- Closes the underside of a small ABS switch housing for good, so that children cannot reach the wires.
- Datum: the housing's lower edge, midway between two sockets 56 mm apart.
- The opening is 73.8 × 17.8 mm with fully round ends. A ledge 0.7 mm wide runs round it, 1.5 mm above the datum.
- Two brass sockets, 12.2 mm in diameter, must pass through freely and stand 0.2 mm proud.
- Switch pins and wires come down to 2.9 mm above the datum.
- Nothing may stand below the datum.
- Load: finger pressure when the module is handled.
- One per toy, 50,000 a year.

A permanent, cheap closure in the housing's own plastic points to an ultrasonic weld, so the cover is moulded ABS. It is 1.2 mm thick and leaves 0.15 mm of play all round in the opening.

A pointed ridge, 0.5 mm wide and 0.3 mm high, runs round its inner face and stands on the ledge. It melts first and gives the weld its material; the cover then sinks further into the 1.5 mm recess.

The socket holes are 12.8 mm, with 0.3 mm of clearance all round. They leave bars of only 2.3 mm beside them, but the weld supports these. The long middle is held only at its edges, so a rib 0.9 mm wide and 1 mm high runs along it. Its top is 2.2 mm above the underside, below pins and wires.

CAD program (FreeCAD, mm):

```python
"""Switch cover. Its underside is on z = 0; a rib stiffens it."""

import math

import FreeCAD as App
import Part
from FreeCAD import Vector

DRAFT = 1
GRID = 28
SKIRT, COVER_T, LEDGE, COVER_PLAY, COVER_HOLE = 1.8, 1.2, 0.7, 0.15, 12.8
COVER_INSET = SKIRT - LEDGE + COVER_PLAY
RIDGE_W, RIDGE_H = 0.5, 0.3  # energy director of the ultrasonic weld
COVER_RIB_T = 0.9
COVER_RIB_H = 1
SWITCH_W = 20


def slot(centers, width, z):
    """A slot's outline along y, at height z."""
    r, y = width / 2, centers / 2
    a, b = Vector(r, -y, z), Vector(r, y, z)
    c, d = Vector(-r, y, z), Vector(-r, -y, z)
    return Part.Wire([
        Part.LineSegment(a, b).toShape(),
        Part.Arc(b, Vector(0, y + r, z), c).toShape(),
        Part.LineSegment(c, d).toShape(),
        Part.Arc(d, Vector(0, -y - r, z), a).toShape(),
    ])


def switch_plan(inset, z):
    return slot(2 * GRID, SWITCH_W - 2 * inset, z)


def weld_ridge(plan):
    """The ridge round a cover's inner face."""
    lean = RIDGE_H * math.tan(math.radians(30))
    top = COVER_T + RIDGE_H
    outer = Part.makeLoft([plan(COVER_INSET, COVER_T), plan(COVER_INSET + lean, top)], True, True)
    inner = Part.makeLoft(
        [plan(COVER_INSET + RIDGE_W, COVER_T), plan(COVER_INSET + RIDGE_W - lean, top)], True, True
    )
    return outer.cut(inner)


cover = Part.Face(switch_plan(COVER_INSET, 0)).extrude(Vector(0, 0, COVER_T))
cover = cover.fuse(weld_ridge(switch_plan))
for y in (-GRID, GRID):
    cover = cover.cut(Part.makeCylinder(COVER_HOLE / 2, COVER_T + 2, Vector(0, y, -1)))

rib_top_t = COVER_RIB_T - 2 * COVER_RIB_H * math.tan(math.radians(DRAFT))
rib = Part.makeLoft(
    [slot(GRID, COVER_RIB_T, COVER_T), slot(GRID, rib_top_t, COVER_T + COVER_RIB_H)], True, True
)
cover = cover.fuse(rib).removeSplitter()

result = cover
Part.show(result)
```
